A 3 mm steel cover, 156 x 78 mm with 10 mm corner radii, closes a cable window in the aluminium arm of a welding robot, and the joint must keep out dust and splashed water to IP54 at 5 to 45 °C. Measured from the centre of the window, which is 130 x 52 mm with 12 mm corners, the cover's six M4 screws lie at x = −56, 0 and 56 mm and y = ±33 mm; they draw it down to 0.8 mm above a machined face that reaches past the cover all round. Design the seal for this joint, which carries nothing but the clamping force, is opened now and then for service, and is needed 1,000 times a year.

The joint is flat and static, so a flat frame of NBR is enough, cut from 1 mm sheet on a steel-rule die. Closed to 0.8 mm, the rubber is squeezed by 20%.

The outside follows the cover, 156 x 78 mm with 10 mm corners, so the edges show whether it lies right. The opening is 132 x 54 mm, 1 mm larger than the window on every side, so that the free rubber stays clear of the cable space. That leaves a frame 12 mm wide all round. Rubber keeps its volume, so at 0.8 mm the frame spreads to about 15 mm, 1.5 mm each way, and its edge can stand 0.5 mm into the window. So small and soft a lip does the cables no harm.

The six holes are 4.5 mm, clear of the M4 threads. Along the long sides each hole has at least 3.75 mm of rubber toward the window and the same toward the outside. The seal therefore runs unbroken on both sides of each screw, and the frame is strong enough to lift off in one piece.

The part in build123d (millimetres):

```python
"""Inlet gasket."""

from build123d import *

GASKET_T = 1
CLEARANCE = {3: 3.4, 4: 4.5, 5: 5.5, 6: 6.6, 8: 9, 10: 11, 16: 18}  # ISO 273, medium; only M16 differs, 18 instead of 17.5
INLET_COVER = (156, 78)
INLET_WINDOW = (130, 52)


def corners(w, h):
    return [(-w / 2, -h / 2), (w / 2, -h / 2), (w / 2, h / 2), (-w / 2, h / 2)]


def outline(points):
    """A face through points (x, y), or (x, y, corner radius)."""
    with BuildSketch(mode=Mode.PRIVATE) as sketch:
        turning = sum(a[0] * b[1] - a[1] * b[0] for a, b in zip(points, points[1:] + points[:1]))
        Polygon(*[p[:2] for p in points[::1 if turning > 0 else -1]], align=None)
        for p in points:
            if len(p) > 2 and p[2]:
                fillet(sketch.vertices().sort_by_distance((p[0], p[1], 0))[0], p[2])
    return sketch.sketch.face()


def oblong(w, h, r=0):
    return outline([(*p, r) for p in corners(w, h)])


def arm_cover_spots(size):
    return [(k * (size[0] / 2 - 22), side * (size[1] / 2 - 6)) for k in (-1, 0, 1) for side in (-1, 1)]


outer = oblong(*INLET_COVER, 10)
inner = oblong(INLET_WINDOW[0] + 2, INLET_WINDOW[1] + 2, 12)
spots = arm_cover_spots(INLET_COVER)
screw = 4

with BuildPart() as part:
    with BuildSketch():
        add(outer)
        add(inner, mode=Mode.SUBTRACT)
        with Locations(*spots):
            Circle(CLEARANCE[screw] / 2, mode=Mode.SUBTRACT)
    extrude(amount=GASKET_T)

result = part.part
```
